Under the fore deck sits the arm's slewing gear, reached through a hole in the deck. Design the lid for that hole.

The opening is 420 mm long and 160 mm wide, with 30 mm corners, in an aluminium deck 4.8 mm thick. Measured from its centre, four M6 threads stand at 200 mm fore and aft and 92 mm to each side. The space below floods freely and is vented elsewhere, so the lid need not seal. Someone rigging the boat may put a foot on it: allow 800 N in the middle. It comes off for every service and lives in salt water. Two are needed a year.

A flat plate will do, because nothing has to be kept out and the deck supports both long edges. I make it 440 × 210 mm, which laps the opening by 10 mm at the ends and 25 mm along the sides, where the screws are.

A foot in the middle bends it across the 160 mm width: 800 × 160 / 4 = 32 N m. Taking 200 mm of its length as working, 3.04 mm sheet sees about 104 MPa, which 5052-H32 stands. It is also the deck's kind of metal, so the joint doesn't corrode as a steel lid's would.

The four holes are 6.6 mm for M6, and the corners are rounded to 20 mm so that they don't catch lines or shins. It is laser-cut and needs no bend.

CAD program (CadQuery, mm):

```python
"""Nose lid."""

import cadquery as cq

SHEET = 3.04
CLEAR = {3: 3.4, 4: 4.5, 5: 5.5, 6: 6.6, 8: 9, 10: 11, 12: 13.5, 16: 17.5}
PANEL_M = 6
NOSE_LID = (440, 210)
NOSE_LID_SCREWS = (400, 184)

lid = (
    cq.Workplane("XY")
    .box(*NOSE_LID, SHEET, centered=(True, True, False))
    .edges("|Z")
    .fillet(20)
    .faces(">Z")
    .workplane(origin=(0, 0, SHEET))
    .rect(*NOSE_LID_SCREWS, forConstruction=True)
    .vertices()
    .hole(CLEAR[PANEL_M])
)

result = lid
```
